- Connects two neighbouring terminals of a changeover switch, so that a house can run on raw mains: 50 A, continuously.
- Terminals: two mouths in one flat face, 17.7 mm between centres, each 9 mm wide, 7 mm high and 13 mm deep. An M4 screw presses down 7 mm behind the face.
- Outside the face the part may reach 12 mm.
- A test finger put through a nearby cable opening comes within 4 mm of it, and it is live at 230 V, so what lies outside the mouths must not be bare.
- Air round it up to about 55 °C.
- Yearly need: 1,200.

Both terminals lie in one plane, so a flat comb does the job without a bend. I cut it from 2.5 mm copper sheet by laser, which needs no die.

The pins are 5 mm wide. 50 A through 12.5 mm² is 4 A/mm², and the 7 mm back carries 2.9 A/mm². The pins reach 11.5 mm into the 13 mm mouths: they stop short of the end, and the screw 7 mm in lands on full metal with 4.5 mm beyond it.

The back starts 0.5 mm outside the face. That leaves room for a 0.3 mm epoxy coat, which covers everything a finger could come near. The pins are masked where they lie inside the switch, and stay bare there. Tin under the coat keeps the contact faces from oxidising. The back ends 7.5 mm from the face, within the 12 mm allowed.

The model, in FreeCAD:

```python
"""Bypass link."""

import FreeCAD as App
import Part
from FreeCAD import Vector

POLE = 17.7
LINK_T, LINK_W, LINK_PIN, LINK_IN = 2.5, 7, 5, 11.5  # comb pins
pins = [-POLE / 2, POLE / 2]

length = max(pins) - min(pins) + LINK_PIN + 3
bar = Part.makeBox(length, LINK_W, LINK_T, Vector((min(pins) + max(pins) - length) / 2, 0.5, 0))
corners = [e for e in bar.Edges if abs(e.CenterOfMass.z - LINK_T / 2) < 1e-6]
bar = bar.makeFillet(1, corners)

teeth = [Part.makeBox(LINK_PIN, LINK_IN + 1, LINK_T, Vector(x - LINK_PIN / 2, -LINK_IN, 0)) for x in pins]
link = bar.multiFuse(teeth).removeSplitter()

result = link
Part.show(result)
```
